A customer's vacuum line comes down from above onto a small scroll pump and is clamped to a KF16 flange (ISO 2861: 30 mm outside, recess 17.2 mm); this part provides that flange and leads the gas, which may be damp air, nitrogen or helium, into the pump's aluminium frame without leaking. It stands on a flat round boss 32 mm across, where the frame's wall is 12.4 mm thick and an O-ring of 22 × 1.5 mm lies in a recess 25.6 mm wide; parts move in the vacuum just inside that wall. Measured from the boss, plastic covers rise to 15.5 mm around the part, with an opening of 31.6 mm, and the clamp must go on above them. Make it for 3,000 pumps a year.

Everything here is round except the grip for a spanner, so the part is turned from 6061-T6 and gets two milled flats.

It screws into the frame with M22x1.5, which fits just inside the O-ring. The thread is 10 mm long and ends 2.4 mm short of the wall's inside, clear of the moving parts. A 30 mm collar covers the 25.6 mm recess and presses the O-ring, so the seal does not depend on the thread.

The collar is 16 mm high and fills the covers' opening with 0.8 mm of air round it, except at its two flats, which are 27 mm apart. Above it a 19 mm neck leaves room for the clamp: the face stands 28 mm above the boss, so the 3 mm rim begins 9.5 mm above the covers.

The back of the rim slopes at 15°, as the standard clamp requires. A 16 mm bore keeps the way wide for thin gas and still leaves 1.5 mm of wall in the neck. Rim, recess and collar have 0.3 mm chamfers.

The part in OpenSCAD (millimetres):

```openscad
// Inlet flange, drawn upside down: z = 0 is the frame's boss, the thread points to +z and the flange's face lies at z = -28.

$fn = 96;
eps = 0.01;

EDGE = 0.3;

M22 = 22;
M22_ROOT = 19.8;
M22_RELIEF = 2.2;
KF_D = 30;
KF_RIM = 3;
KF_RECESS = 17.2;
KF_DEEP = 2.5;
KF_TAPER = 15;
INLET_H = 28;
INLET_NECK = 19;
INLET_BORE = 16;
INLET_COLLAR = 16;
INLET_AF = 27;
INLET_FLAT = 10;
INLET_L = 10;

// A solid of revolution about z, from [diameter, z] points.
module turned(profile) {
    rotate_extrude()
        polygon([for (p = profile) [p[0] / 2, p[1]]]);
}

// Profile of a port's male thread and its relief, up from the shoulder at z = 0.
function spigot(d, root, relief, length) = [
    [root, 0],
    [root, relief],
    [d, relief],
    [d, length - (d - root) / 2],
    [root, length]
];

// Profile of the recess, rim and back of a KF16 flange whose face lies at z = -length, from its bore round to its neck.
function kf_flange(length, neck, bore) =
    let (floor_z = KF_DEEP - length)
    [
        // recess
        [bore, floor_z + EDGE],
        [bore + 2 * EDGE, floor_z],
        [KF_RECESS, floor_z],
        [KF_RECESS, EDGE - length],
        [KF_RECESS + 2 * EDGE, -length],
        // rim
        [KF_D - 2 * EDGE, -length],
        [KF_D, EDGE - length],
        // back
        [KF_D, KF_RIM - EDGE - length],
        for (d = [KF_D - 2 * EDGE, neck])
            [d, KF_RIM + (KF_D - d) / 2 * tan(KF_TAPER) - length]
    ];

module flats(across, z0, z1) {
    for (s = [1, -1])
        translate([s * (across / 2 + 5), 0, (z0 + z1) / 2])
            cube([10, 40, z1 - z0], center = true);
}

// Profile of the edge of a collar that seats at z = 0.
function shoulder(d) = [[d, -EDGE], [d - 2 * EDGE, 0]];

COLLAR_TOP = [[KF_D - 2 * EDGE, -INLET_COLLAR], [KF_D, EDGE - INLET_COLLAR]];

difference() {
    turned(concat(
        kf_flange(INLET_H, INLET_NECK, INLET_BORE),
        [[INLET_NECK, -INLET_COLLAR]],
        COLLAR_TOP,
        shoulder(KF_D),
        spigot(M22, M22_ROOT, M22_RELIEF, INLET_L),
        [[INLET_BORE, INLET_L]]
    ));
    flats(INLET_AF, -INLET_COLLAR - eps, INLET_FLAT - INLET_COLLAR);
}
```
